Twelve small edge guards a year, three for each space arm, where cables pass through metal walls.

Two of the holes are reamed to 16.00 mm, in walls 4 and 7 mm thick. The third is 16.5 mm, in a 0.91 mm sheet cover. One design should serve all three. Take the wall's face at the hole as datum.

Through the reamed holes goes a cable of 3.8 mm, joined in the thinner wall by an earth wire of 1.2 mm. The cable's connector is already fitted: 27 mm long, 7.4 by 4 mm in section, threaded end first. The third hole passes only thin earth leads. Nothing moves once the arm is built, but launch shakes the cables against the edge.

Vacuum, -40 to +60 °C. There is free room of at least 2 mm in front of each wall and, but for the wires, of 10 mm behind the two thinner ones. The cable turns through a right angle between the two reamed walls, behind both.

The connector's section measures 8.4 mm corner to corner, so a 14 mm bore passes it with room for the cable beside it. That leaves a wall of about 1 mm inside the 16 mm holes.

PPSU is tough, gentler on wire insulation than a metal edge, and suits vacuum. Twelve a year are turned from rod; a mould would never pay.

The spigot is 15.96 mm across, a slip fit in the reamed holes, and is bonded. In the 16.5 mm hole the adhesive fills the gap. A flange, 18 mm across and 1 mm thick, covers all three edges and stops the bush at the face. The bore has a 0.5 mm chamfer there, and one of 0.3 mm at the spigot's end, beyond which the cable bends.

The spigot is 7 mm long, flush with the far side of the thicker reamed wall. One of 4 mm, flush with the thinner, would end 3 mm short there and leave bare metal just where the bent cable leans on it at launch. That hole's far edge must still be broken, as it lies only 1 mm outside the bore. The spigot stands 3 mm out of the thinner reamed wall and 6.1 mm out of the sheet cover, where 10 mm is free.

The part in build123d (millimetres):

```python
"""Cable bush."""

from build123d import *

SLIP = 0.02  # the gap all round between the spigot and a reamed hole
LEAD = 0.5  # lead-in chamfer
EDGE = 0.3  # broken edge
PITCH = {2.5: 0.45, 3: 0.5, 4: 0.7, 5: 0.8, 6: 1}
CORE = {2.5: 2.05, 3: 2.5, 4: 3.3, 5: 4.2, 6: 5}
SINK = 6.72  # head of an M3 countersunk screw, ISO 10642
WRIST_WAY = (16, -6)
BUSH_BORE = 14
BUSH_FLANGE = (18, 1)
BUSH_LENGTH = 7  # of the spigot, which lines the thicker reamed wall right through
FROM_TOP = (Align.CENTER, Align.CENTER, Align.MAX)


def chamfered(outline):
    """The (radius, z) corners of a turned outline of (diameter, z) or (diameter, z, chamfer)."""
    points, out = [Vector(p[0] / 2, p[1]) for p in outline], []
    for k, corner in enumerate(outline):
        here, sides = points[k], (points[k - 1], points[(k + 1) % len(points)])
        out += [here + (side - here).normalized() * corner[2] for side in sides] if len(corner) > 2 else [here]
    return [(p.X, p.Y) for k, p in enumerate(out) if (p - out[k - 1]).length > 1e-6]


def half_section(outline):
    with BuildSketch(Plane.XZ) as sketch:
        with BuildLine():
            Polyline(*chamfered(outline), close=True)
        make_face()
    return sketch.sketch


def drill(*patterns):
    """Cuts patterns of holes into the piece in hand. Threads are plain, at their major diameter."""
    for holes in patterns:
        with Locations(*[Plane(origin=p, z_dir=-Vector(holes.way)).location for p in holes.at]):
            Cylinder(holes.d / 2, holes.depth, align=FROM_TOP, mode=Mode.SUBTRACT)
            if holes.kind == "tap" and holes.blind:
                Cylinder(CORE[holes.d] / 2, holes.depth + 3 * PITCH[holes.d], align=FROM_TOP, mode=Mode.SUBTRACT)
            if holes.kind == "ream" and holes.blind:
                Cylinder(holes.d / 2 - 0.05, holes.depth + 1, align=FROM_TOP, mode=Mode.SUBTRACT)
            if holes.kind == "sink":
                Cone(holes.d / 2, SINK / 2, (SINK - holes.d) / 2, align=FROM_TOP, mode=Mode.SUBTRACT)


def turned(outline, *patterns):
    with BuildPart() as piece:
        revolve(half_section(outline), Axis.Z)
        drill(*patterns)
    return piece.part


BUSH_OUTLINE = [(BUSH_BORE, -BUSH_LENGTH, EDGE), (WRIST_WAY[0] - 2 * SLIP, -BUSH_LENGTH, EDGE), (WRIST_WAY[0] - 2 * SLIP, 0), (BUSH_FLANGE[0], 0), (BUSH_FLANGE[0], BUSH_FLANGE[1]), (BUSH_BORE, BUSH_FLANGE[1], LEAD)]

result = turned(BUSH_OUTLINE)
```
